Four battery blocks of 45 kg each stand side by side in a sheet-metal tray, in a vehicle that brakes at about 1.1 m/s² and crosses floor joints. One part must keep them from lifting, leaning and rattling.

From the tray's floor and the middle of the row:
- The row is 680 long, 483 wide and 240 high.
- Soft pads 6 mm thick go on top of the blocks and at the row's two ends; they should be squeezed to 4.
- M6 threads at 368 either way along the row, in steel bars whose tops are 12 above the floor and which end at 382.
- Terminals 20 mm across stand on the blocks, 200 either side of the row's centre line.
- Cables cross 290 above the floor.
- It must come off with the two screws, for a change of blocks. 40 a year.

One hoop over the whole row does all three jobs, so I fold it from a single strip of S235, 60 wide and 3 thick, cut by laser, and weld a rib on top before it is painted. Down the middle of the blocks it stays 160 mm clear of the terminals.

The pads set its inside sizes. The underside lies at 240 + 4 = 244, and the legs' inner faces are 340 + 4 = 344 from the middle. Screwing the feet down squeezes the top pads, and the legs keep the end blocks from leaning.

Without its rib, the hoop doesn't hold the two middle blocks. The flat top spans 691 between the legs: if each pad pushes back with only 10 N, it bows up by about 2 mm, which is the whole squeeze, and a lift of about 430 N, a quarter of the row's weight, bends it for good. The rib is a flat bar 20 x 5 and 670 long, welded on edge along the middle of the top in short stitches. It raises the top's second moment of area from 135 to 11970 mm⁴, which makes it nearly 90 times as stiff: even with no help from the legs, 10 N from each pad bows it by less than 0.1 mm. A lift of 430 N, 107.5 from each pad, bends its middle with 107.5 x (90.5 + 260.5) = 37700 N mm. Over a section modulus of 688 mm³ at the rib's edge that is 55 MPa, and S235 yields at 235.

The feet turn outward onto the bars and end flush with them at 382. Each has one 6.6 hole at 368. All four bends have the same inside radius of 3, so one tool makes them. The hoop's top is at 247 and the rib's at 267, which leaves 23 under the cables.

CAD program (build123d, mm):

```python
"""Battery strap."""

from build123d import *

BLOCK = (170, 483, 240)
STRAP_T, STRAP_W, STRAP_X, STRAP_SCREW_X = 3, 60, 345.5, 368
STRAP_RIB = (670, 5, 20)  # a flat bar welded on edge along the top, which keeps the middle pads squeezed
CHOCK = (40, 400, 12)
FOAM_FITTED = 4
CLEAR = {3: 3.4, 4: 4.5, 5: 5.5, 6: 6.6, 8: 9, 10: 11, 12: 13.5}
RIGHT = (1, 0, 0)
BACK = (0, 1, 0)
UP = (0, 0, 1)
DOWN = (0, 0, -1)
STANDING, HANGING = (Align.CENTER, Align.CENTER, Align.MIN), (Align.CENTER, Align.CENTER, Align.MAX)


def at(x=0, y=0, z=0, way=UP, across=None, turn=0):
    """A place whose z axis points along way."""
    across = across or (BACK if abs(way[0]) > 0.9 else RIGHT)
    return Plane((x, y, z), x_dir=across, z_dir=way).location * Rot(0, 0, turn)


def drill(points, way, diameter, depth):
    """Holes into the face that looks along way."""
    with Locations(*[at(*point, way) for point in points]):
        Cylinder(diameter / 2, depth, align=HANGING, mode=Mode.SUBTRACT)


def rounded(corners):
    """A sketch through corners (x, y) or (x, y, radius)."""
    with BuildSketch() as shape:
        Polygon(*[corner[:2] for corner in corners], align=None)
        for x, y, *radius in corners:
            if radius:
                fillet(shape.vertices().sort_by_distance((x, y, 0))[0], radius[0])
    return shape.sketch if shape.sketch.face().normal_at().Z > 0 else Sketch([-shape.sketch.face()])


def strip(middle, thickness, radius):
    """The section of a bent sheet along its middle line, with this inside radius."""
    points = [Vector(point) for point in middle]
    ways = [(b - a).normalized() for a, b in zip(points, points[1:])]
    faces = []
    for side in (1, -1):
        corners = []
        for point, a, b in zip(points, ways[:1] + ways, ways + ways[-1:]):
            corner = point + Vector(-a.Y - b.Y, a.X + b.X) * (side * thickness / 2 / (1 + a.dot(b)))
            bend = a.cross(b).Z * side
            corners.append((corner.X, corner.Y) + (() if abs(bend) < 1e-9 else (radius + thickness * (bend < 0),)))
        faces.append(corners)
    return rounded(faces[0] + faces[1][::-1])


STRAP_HALF = [(STRAP_SCREW_X + 14, CHOCK[2] + STRAP_T / 2), (STRAP_X, CHOCK[2] + STRAP_T / 2), (STRAP_X, BLOCK[2] + FOAM_FITTED + STRAP_T / 2)]
STRAP_BEND = [(-x, z) for x, z in STRAP_HALF] + STRAP_HALF[::-1]

with BuildPart() as strap:
    extrude(Plane.XZ * strip(STRAP_BEND, STRAP_T, STRAP_T), amount=STRAP_W / 2, both=True)
    with Locations((0, 0, BLOCK[2] + FOAM_FITTED + STRAP_T)):
        Box(*STRAP_RIB, align=STANDING)
    drill([(side * STRAP_SCREW_X, 0, CHOCK[2]) for side in (-1, 1)], DOWN, CLEAR[6], STRAP_T)

result = strap.part
```
